Inside a sealed charger, where the air is damp and reaches 74 °C, a meter and a breaker each hang on a DIN rail that is earthed by a wire to a terminal on it, and needs a stand. The tub is plastic, so the stand must take its earth from the rail; with two per charger, 40,000 stands are needed a year. Take the origin at the middle of the rail's back, level with the tops of the tub's screw bosses, with x toward the unit, y up and z along the rail. The rail takes M4 screws at z 17 and 67, the bosses have M4 inserts at x 10 and 61, y ±55, and the unit covers y ±45 from z 2 upward. A circuit board's edge lies at x −7, leads are tied behind the rail at y ±30, z 39, and a screwdriver pushes the unit toward −x with 80 N at z 65, on terminal screws at y ±35.

The screwdriver decides the shape: 80 N × 64 mm = 5.1 N m tips the stand backward. So an upright web carries the rail, and two feet reach forward under the unit to the far screws. These are 51 mm from the near ones and share 5.1 N m / 51 mm = 100 N of pull.

Only 2 mm is free under the unit, so the feet are 2 mm steel. Each is 45 wide at the fold and tapers to 14 at the tip, as the bending fades toward the far screw. At the near hole 37.6 mm of width remains, which with both feet loaded alike gives 2,560 N mm / (37.6 × 2² / 6) = 102 MPa. But a push at y 35 can put up to (55 + 35) / 110 = 82% of the load on the nearer foot, and so 102 × 0.82 / 0.5 = 167 MPa. Common DX51D sheet has no guaranteed yield point, so the stand needs S250GD, which has 250 MPa.

The web narrows from 126 to 44 mm toward its top, where it bends less. The rail's screws hold in drawn collars, which give 3.6 mm of M4 thread, about five turns, without loose nuts. Four slots take the cable ties.

Galvanised steel resists the damp and takes its earth from the rail through the rail's screws. At 40,000 a year a progressive die pays.

The part in CadQuery (millimetres):

```python
"""Rail bracket. An upright web for the rail, on two folded feet that are widest at the fold; the rail's back is x = 0."""

import cadquery as cq


def corners(dx, dy, y=0):
    return [(sx * dx, y + sy * dy) for sy in (-1, 1) for sx in (-1, 1)]


def both_sides(half):
    """A closed outline from its right half."""
    return half + [(-x, y) for x, y in reversed(half) if x]


M4_CLEAR = 4.5
RAIL_L = 80
RAIL_SLOT_PITCH = 25
BAY_RAIL_Z = 51
BRACKET_T = 2
BRACKET_Z = 9
BRACKET_ARCH = 5
BRACKET_COLLAR = 1.6
BRACKET_HEEL_Y, BRACKET_TOE = 18, (69, 49, 4)  # a foot's inner edge, at the fold and at its tip
BRACKET_ROWS, BRACKET_SCREW_Y = (10, 61), 55
BRACKET_SCREWS = [(x, s * BRACKET_SCREW_Y) for x in BRACKET_ROWS for s in (-1, 1)]
BRACKET_TAPS = [BAY_RAIL_Z - BRACKET_Z + s * RAIL_SLOT_PITCH for s in (-1, 1)]
BRACKET_SHOULDER, BRACKET_CROWN = (63, 29), (22, BAY_RAIL_Z + RAIL_L / 2 - BRACKET_Z, 6)
BRACKET_TIE_Y, LEAD_TIE_Z = 30, 39
TIE_SLOT, TIE_SLOTS = (6, 3), corners(BRACKET_TIE_Y, 3.5, LEAD_TIE_Z)

t, (_, top, crown_r), (toe, toe_y, toe_r) = BRACKET_T, BRACKET_CROWN, BRACKET_TOE
outer, inner = BRACKET_SHOULDER[0], BRACKET_HEEL_Y
half = [(inner, BRACKET_ARCH), (inner, 0), (outer, 0), BRACKET_SHOULDER, BRACKET_CROWN[:2]]

web = (
    cq.Workplane("XZ")
    .polyline([(-t, 0), (2 * t, 0), (2 * t, t), (0, t), (0, top), (-t, top)])
    .close()
    .extrude(outer, both=True)
    .edges(cq.selectors.NearestToPointSelector((-t, 0, 0)))
    .fillet(2 * t)
    .edges(cq.selectors.NearestToPointSelector((0, 0, t)))
    .fillet(t)
)
outline = (
    cq.Workplane("YZ")
    .polyline(both_sides(half))
    .close()
    .extrude(2 * t, both=True)
    .edges("|X and >Z")
    .fillet(crown_r)
    .edges(cq.selectors.BoxSelector((-1, -inner - 1, BRACKET_ARCH - 1), (1, inner + 1, BRACKET_ARCH + 1)))
    .fillet(1)
)
foot = (
    cq.Workplane("XY")
    .polyline([(2 * t, inner), (toe, toe_y), (toe, outer), (2 * t, outer)])
    .close()
    .extrude(t)
    .edges("|Z and >X")
    .fillet(toe_r)
)
part = web.intersect(outline).union(foot).union(foot.mirror("XZ"))
part = part.cut(cq.Workplane("XY").pushPoints(BRACKET_SCREWS).circle(M4_CLEAR / 2).extrude(t))

# drawn collar, tapped M4
taps = [(0, z) for z in BRACKET_TAPS]
part = part.union(
    cq.Workplane("YZ", origin=(-t, 0, 0)).pushPoints(taps).circle((4 + t) / 2).extrude(-BRACKET_COLLAR)
)
part = part.cut(cq.Workplane("YZ").pushPoints(taps).circle(4 / 2).extrude(-(t + BRACKET_COLLAR)))

part = part.cut(
    cq.Workplane("YZ").pushPoints(TIE_SLOTS).rect(*TIE_SLOT).extrude(-t).edges("|X").fillet(1)
)

result = part
```
